This fixed axle carries the front idler of a rubber track, overhung from the hull's side. With zero at the idler's middle and outward positive, two 25 x 52 x 15 mm bearings have their inner faces at -49 and +20 mm with a spacer between their inner rings, and the idler's back has a 44 mm opening that starts at -55 mm. A cover plate with a 30 mm hole has its outer face at -75 mm, and a sliding block with a 28 mm bore lies behind the hull's wall from -89 to -135 mm; the axle must clamp block, wall and cover together once the track is tensioned. The track pulls with up to 4,000 N at zero, in mud and water. Yearly need: 200.

The overhang governs. Even if the clamped shoulder gives no support, the 28 mm shank sees 4,000 N x 89 mm = 356 N m at the block, or 165 MPa. At the root of the 25 mm bearing seat it is 196 N m, or 128 MPa. The load comes and goes, so I choose 42CrMo4 and give both roots a 1 mm fillet.

A 42 mm shoulder bears on the cover at -75 mm. It runs on to -50.5 mm, into the idler's 44 mm opening, and shuts it to a 1 mm gap. A 32 mm step, 1.5 mm long, then touches the bearing's inner ring alone.

Each end has an M10 thread. The shank stops 2 mm inside the block and the seat 0.5 mm short of the outer bearing's face, so the end washers clamp those parts and not the axle. It is turned end for end, the bearing seat is ground, and it is zinc plated with this seat masked: 8 µm of zinc would bring its 24.99 mm to 25.006 mm, and the bearings would no longer slide on. The bare seat is greased.

The part in CadQuery (millimetres):

```python
"""Idler axle. Its inner bolt clamps the side plate and the guide's wall between its shoulder and the block; the shoulder also shuts the idler's throat"""

import math
import cadquery as cq

RUN_FIT = 0.04  # comes off a shaft that runs or slips in its bore
SEAT_FIT = 0.01  # comes off the bore of a standing outer ring and the seat of a standing inner ring (g6), and goes on a turning shaft's seat
LEAD_IN = 0.8
ROOT_R = 1  # at a shaft's shoulder, within the corner of its bearing
TAP_DRILL = {3: 2.5, 4: 3.3, 5: 4.2, 6: 5, 8: 6.8, 10: 8.5, 16: 14}
END_THREAD = {5: (11, 15), 6: (14, 19), 10: (22, 29)}  # depth of thread and of drill in a shaft's end
TRACK_Y = 330
BEARINGS = {6902: (15, 28, 7), 6004: (20, 42, 12), 6205: (25, 52, 15), 6006: (30, 55, 13)}  # ISO 15: bore, outside, width; all have two rubber seals
IDLER_BEARINGS, IDLER_COLLAR = (-49, 20), 32  # inner faces, from the track's middle, and what bears on the inner rings
IDLER_AXLE_D, IDLER_SHANK, IDLER_STEP = 42, 28, 1.5
COVER_T = 5
GUIDE_WALL = 4
BLOCK_W = 46
HULL_Y = 250
SIDE_T = 5
HULL_IN = HULL_Y - SIDE_T
BLOCK_Y = HULL_IN - GUIDE_WALL - BLOCK_W / 2


def end_thread(size, z, way):
    """A blind tapped hole in the shaft's end at z, which looks along way."""
    thread, drilled = END_THREAD[size]
    radius = TAP_DRILL[size] / 2
    tip = drilled + radius / math.tan(math.radians(70))
    return (
        cq.Workplane("XZ")
        .polyline([
            (0, z),
            (size / 2, z),
            (size / 2, z - way * thread),
            (radius, z - way * thread),
            (radius, z - way * drilled),
            (0, z - way * tip),
        ])
        .close()
        .revolve(360, (0, 0), (0, 1))
    )


IDLER_SHOULDER = HULL_Y + COVER_T - TRACK_Y

d, _, wide = BEARINGS[6205]
start, end = BLOCK_Y - BLOCK_W / 2 - TRACK_Y + 2, IDLER_BEARINGS[1] + wide - 0.5
shank, seat = IDLER_SHANK - RUN_FIT, d - SEAT_FIT

axle = (
    cq.Workplane("XY", origin=(0, 0, start))
    .circle(shank / 2).extrude(IDLER_SHOULDER - start)
    .faces(">Z").workplane()
    .circle(IDLER_AXLE_D / 2).extrude(IDLER_BEARINGS[0] - IDLER_STEP - IDLER_SHOULDER)
    .faces(">Z").workplane()
    .circle(IDLER_COLLAR / 2).extrude(IDLER_STEP)
    .faces(">Z").workplane()
    .circle(seat / 2).extrude(end - IDLER_BEARINGS[0])
)
axle = (
    axle.edges("%CIRCLE")
    .filter(lambda e: e.radius() < IDLER_COLLAR / 2 - 1 and IDLER_SHOULDER - 1 < e.Center().z < IDLER_BEARINGS[0] + 1)
    .fillet(ROOT_R)
)
axle = axle.faces("<Z or >Z").edges().chamfer(LEAD_IN)
axle = axle.cut(end_thread(10, start, -1)).cut(end_thread(10, end, 1))

result = axle
```
